- Backbone of a belt-driven linear axis; 1,500 a year, indoors.
- Datum: underside, middle of the width (y) and of the length (x).
- Ball rail, 24 wide: centre y 19, seat z 52.5, needs a straight edge to align to. Its M4 screws enter a loose steel bar, 10 x 4, whose top lies 3 below the seat; their tips reach 8 below it.
- Belt, 20 wide, middle y -14.5: upper run's back at z 51.1, return run between z 20.9 and 23.2. A clamp 14.4 wide travels with the upper run, from z 38 upward; its toothed plate under the belt is 20 wide and reaches down to z 45.4. Dropped screws must stay out.
- End housings at x ±513: M5 screws, 13 engaged, at (y, z) -33.5, 7; 0, 7; 33.5, 7; 19, 39. Dowels, 4 mm, at ±37, 31.5.
- End stops begin at z 54.5.
- Buyers use M5 slot nuts, and switches 5 wide.
- Rail load: 3,050 N, up or down.

Nearly everything here runs the full length, so I extrude it in 6063-T6 and let the die make the slots and screw bores. The section is 83 wide and 54 high, which passes 0.5 under the stops.

The belt slot has a 16 mouth: the clamp passes with 0.8 each side, and the belt lies 2 under each lip and closes the slot. Its chamber is 22 wide and reaches down to z 37. The return run has its own chamber below.

Under the rail, a groove with 3 mm lips holds the steel bar. The seat is milled after extrusion, leaving a 1.5 shoulder at the back for the rail, because an extruded face is not straight enough. The extruded bores are tapped 16 deep at the ends. Dowel holes are reamed to 3.97 for a press fit.

M5 slots lie 40 apart underneath and one on each side. Switch slots have 5.3 mouths. Anodising protects the surface.

The model, in FreeCAD:

```python
"""Beam."""

import math

import FreeCAD as App
import Part
from FreeCAD import Vector

PITCH = {3: 0.5, 4: 0.7, 5: 0.8, 6: 1}
DRILL_POINT = 118
STROKE = 800
RESERVE = 1  # beyond the stroke, at each end
CARRIAGE_L = 124
HOLDER_L = 47
HOLDER_GAP = 3  # between an end stop and its end housing
HOLDER_X = STROKE / 2 + RESERVE + CARRIAGE_L / 2 + HOLDER_L / 2
BEAM_END = HOLDER_X + HOLDER_L / 2 + HOLDER_GAP
BEAM_L = 2 * BEAM_END
BELT_Y = -14.5
RAIL_Y = 19
BEAM_W = 83
BEAM_TOP_W = 69
BEAM_H = 54
LEDGE_Z = 37
LEDGE_CHAMFER = 1.5
DIE_R = 0.4  # corners of extruded sections
WALL = 2.5
WEB = 3
T_SLOT = (5.2, 1.8, 11.5, 6.4)  # size 5 slot for M5 slot nuts: mouth, lip, chamber, depth
SIDE_SLOT_Z = 20.5
BASE_SLOT_PITCH = 40
SENSOR_SLOT = (5.3, 1.2, 6.5, 5.4)  # size 8 slot: proximity switches 5 wide drop in through its mouth
SENSOR_R = 0.25  # corners of its lips
SENSOR_Z = (40.2, 49)  # the far side has the lower one only
BELT_SLOT = (16, 2.2, 22, 17)
NUT_SLOT = (5, 3, 10.6, 8.5)
SEAT_Z = 52.5
SEAT_RELIEF = 0.5  # beside the rail, opposite its shoulder
PORTS = [(-33.5, 7), (0, 7), (33.5, 7), (RAIL_Y, 39)]  # for the housing screws
PORT_BOSS = 4.5
PORT_THREAD = 16
DOWELS = [(-37, 31.5), (37, 31.5)]
DOWEL_PRESS_D = 3.97
DOWEL_HOLE = 8
RAIL_W = 24
SIDES = (-1, 1)


def blind_hole(d, depth, start, way):
    """A drilled hole from a point along way, with its point."""
    point = d / 2 / math.tan(math.radians(DRILL_POINT / 2))
    wall = Part.makeCylinder(d / 2, depth, start, way)
    return wall.fuse(Part.makeCone(d / 2, 0, point, start + way * depth, way))


def section_points(points):
    """Points (y, z) of the beam's section as vectors."""
    return [Vector(0, y, z) for y, z in points]


def polygon(points):
    return Part.Face(Part.makePolygon(points + points[:1]))


def slot_shape(mouth, lip, chamber, depth, y, z, angle=0):
    """An undercut slot at (y, z), open toward +z before it is turned about x."""
    m, c = mouth / 2, chamber / 2
    slot = polygon(section_points([(-m, lip), (-m, -lip), (-c, -lip), (-c, -depth),
                                   (c, -depth), (c, -lip), (m, -lip), (m, lip)]))
    slot.Placement = App.Placement(Vector(0, y, z), App.Rotation(Vector(1, 0, 0), angle))
    return slot


def corner_radius(p):
    """The radius of the section's corner at p."""
    if abs(p.y - RAIL_Y) <= NUT_SLOT[0] and p.z >= SEAT_Z:
        return 0
    if abs(abs(p.y) - BEAM_TOP_W / 2) < 2 * SENSOR_SLOT[1] and LEDGE_Z - WALL < p.z < BEAM_H:
        return SENSOR_R
    return DIE_R


def rounded(points):
    """The face of a polygon with its corners rounded."""
    corners = []
    for i, p in enumerate(points):
        r = corner_radius(p)
        a = (points[i - 1] - p).normalize()
        b = (points[(i + 1) % len(points)] - p).normalize()
        half = a.getAngle(b) / 2
        tangent = r / math.tan(half)
        middle = p + (a + b).normalize() * (r / math.sin(half) - r)
        corners.append((r, p + a * tangent, middle, p + b * tangent))
    edges = []
    for i, (r, start, middle, end) in enumerate(corners):
        edges.append(Part.LineSegment(corners[i - 1][3], start).toShape())
        if r:
            edges.append(Part.Arc(start, middle, end).toShape())
    return Part.Face(Part.Wire(edges))


def beam_section():
    half, top = BEAM_W / 2, BEAM_TOP_W / 2
    side = [(half, 0), (half, LEDGE_Z - LEDGE_CHAMFER), (half - LEDGE_CHAMFER, LEDGE_Z), (top, LEDGE_Z), (top, BEAM_H)]
    floor, inner = T_SLOT[3] + WALL, half - T_SLOT[3] - WALL
    slot_in, slot_out = [BASE_SLOT_PITCH / 2 + s * (T_SLOT[2] / 2 + WALL) for s in SIDES]
    eaves, boss_top = LEDGE_Z - WALL, PORTS[1][1] + PORT_BOSS
    lower = [(WEB / 2, boss_top + PORT_BOSS - WEB / 2), (PORT_BOSS, boss_top), (PORT_BOSS, WALL), (slot_in, WALL), (slot_in, floor),
             (slot_out, floor), (inner, floor + inner - slot_out), (inner, eaves - WALL), (inner - WALL, eaves)]
    column, nut_wall = RAIL_Y - PORT_BOSS, RAIL_Y - NUT_SLOT[2] / 2 - WALL

    slots = [slot_shape(*T_SLOT, s * half, SIDE_SLOT_Z, -90 * s) for s in SIDES]
    slots += [slot_shape(*T_SLOT, s * BASE_SLOT_PITCH / 2, 0, 180) for s in SIDES]
    slots += [slot_shape(*SENSOR_SLOT, -top, z, 90) for z in SENSOR_Z]
    slots.append(slot_shape(*SENSOR_SLOT, top, SENSOR_Z[0], -90))
    slots.append(slot_shape(*BELT_SLOT, BELT_Y, BEAM_H))
    slots.append(slot_shape(*NUT_SLOT, RAIL_Y, SEAT_Z))
    blank = polygon(section_points(side + [(-y, z) for y, z in side[::-1]]))
    outline = blank.cut(slots).Faces[0].OuterWire

    # the front chamber takes the belt's return run
    front = [(-y, z) for y, z in [*lower, (WEB / 2, eaves)][::-1]]
    back = [*lower, (column, eaves), (nut_wall, eaves + column - nut_wall), (nut_wall, SEAT_Z - WALL), (WEB / 2, SEAT_Z - WALL)]
    openings = [rounded(section_points(chamber)) for chamber in (front, back)]
    for y, z in PORTS:
        circle = Part.makeCircle((5 - PITCH[5]) / 2, Vector(0, y, z), Vector(1, 0, 0))
        openings.append(Part.Face(Part.Wire(circle)))
    return rounded([v.Point for v in outline.OrderedVertexes]).cut(openings).Faces[0]


beam = beam_section().translated(Vector(-BEAM_END, 0, 0)).extrude(Vector(BEAM_L, 0, 0))

# the rail's seat, with its shoulder at the back
seat = Part.makeBox(BEAM_L, RAIL_W + SEAT_RELIEF, BEAM_H - SEAT_Z,
                    Vector(-BEAM_END, RAIL_Y - SEAT_RELIEF - RAIL_W / 2, SEAT_Z))
beam = beam.cut(seat)

holes = []
for s in SIDES:
    way = Vector(-s, 0, 0)
    for y, z in PORTS:
        holes.append(Part.makeCylinder(5 / 2, PORT_THREAD, Vector(s * BEAM_END, y, z), way))
    for y, z in DOWELS:
        holes.append(blind_hole(DOWEL_PRESS_D, DOWEL_HOLE, Vector(s * BEAM_END, y, z), way))
beam = beam.cut(holes)

result = beam
Part.show(result)
```
